A sealer's hood, closed by hand up to 400 times an hour, must rise by itself through 28°, driven by a spring on its hinge axis; 300 are needed a year. From the outer face of a fixed lever on the left, that lever's twelve-point socket runs from 0 to 15 mm, a fixed hollow pivot of 14 mm bore from 16 to 37 mm, a tube of 19 mm bore from 37 to 566 mm, and a hexagon socket in the hood from 566 to 581 mm; both sockets are 12.1 mm across flats, and the spring goes in from the left through the pivot. The hood's weight needs 19.5 N m open and 25.5 N m shut, the spring is to give 25 N m open, closing may take no more than 50 N at a handle 583 mm from the axis, and the lever, held 60 mm out, also pushes the spring sideways.

A straight bar in torsion fits the long, narrow space. Its shank is 7.5 mm in diameter over about 504 mm and gives 0.84 N m a degree: 25 N m wound 30°, 49 N m at 58°. Closing then takes (49 - 25.5) / 0.583 = 40 N. Set to the same 25 N m, an 8 mm shank would need 51 N.

Shear reaches 16 x 49,000 / (π x 7.5³) = 590 MPa, so the bar is hardened and tempered spring steel. The shank is turned, then ground, because fatigue starts at surface marks; 12 mm tapers with 20 mm blends lead into the heads. Life is to be tested.

The heads are 12 mm hexagon stock, 13.9 mm over corners, and pass the 14 mm pivot. The left one is 38 mm long and runs on into the pivot, so the lever's side push, 49 / 0.06 = 820 N, bears there on the full section.

The part in FreeCAD (millimetres):

```python
"""Torsion bar. At 0.84 N m a degree it gives 25 N m open and 49 shut, against the hood's weight of 19.5 and 25.5: 305 to 590 MPa in the ground shank.
z runs to the right from the bar's left end, which stands 2 mm outside the lever's outer face."""

import math
import FreeCAD as App
import Part
from FreeCAD import Vector

Z = Vector(0, 0, 1)
CENTRE_D = 3.5  # mouth of a centre hole of 60 degrees
HOLLOW_BORE = 14
BAR_AF = 12
BAR_X = (17, 602)  # its ends, from the left end of the machine's body; the lever's outer face is at 19
BAR_D, BAR_HEADS, BAR_TAPER, BAR_BLEND = 7.5, (38, 19), 12, 20  # the long head bears in the hollow pivot
BAR_L = BAR_X[1] - BAR_X[0]


def polar(radius, degrees):
    return radius * math.cos(math.radians(degrees)), radius * math.sin(math.radians(degrees))


def hexagon(flats):
    corners = [Vector(*polar(flats / math.sqrt(3), 60 * k), 0) for k in range(6)]
    return Part.Face(Part.makePolygon(corners + corners[:1]))


def centre_hole(face, way):
    depth = CENTRE_D / 2 / math.tan(math.radians(30))
    return Part.makeCone(CENTRE_D / 2, 0, depth, Vector(0, 0, face), Z * way)


def bar_waist():
    """What is turned away between the bar's two heads."""
    start, end, rim = BAR_HEADS[0], BAR_L - BAR_HEADS[1], HOLLOW_BORE / 2
    slope = math.degrees(math.atan2(rim - BAR_D / 2, BAR_TAPER))
    tangent = BAR_BLEND * math.tan(math.radians(slope / 2))

    def blend(corner, way):
        """Three points of the arc from the shank to the taper."""
        centre = Vector(BAR_D / 2 + BAR_BLEND, 0, corner + way * tangent)
        points = []
        for angle in (0, slope / 2, slope):
            u, v = polar(BAR_BLEND, angle)
            points.append(centre - Vector(u, 0, way * v))
        return points

    low, high = blend(start + BAR_TAPER, 1), blend(end - BAR_TAPER, -1)
    edges = [
        Part.Arc(low[2], low[1], low[0]).toShape(),
        Part.LineSegment(low[0], high[0]).toShape(),
        Part.Arc(high[0], high[1], high[2]).toShape(),
        Part.LineSegment(high[2], Vector(rim, 0, end)).toShape(),
        Part.LineSegment(Vector(rim, 0, end), Vector(rim, 0, start)).toShape(),
        Part.LineSegment(Vector(rim, 0, start), low[2]).toShape(),
    ]
    return Part.Face(Part.Wire(edges)).revolve(Vector(0, 0, 0), Z, 360)


bar = hexagon(BAR_AF).extrude(Z * BAR_L)
bar = bar.cut(bar_waist())
bar = bar.cut(centre_hole(0, 1))
bar = bar.cut(centre_hole(BAR_L, -1))

result = bar
Part.show(result)
```
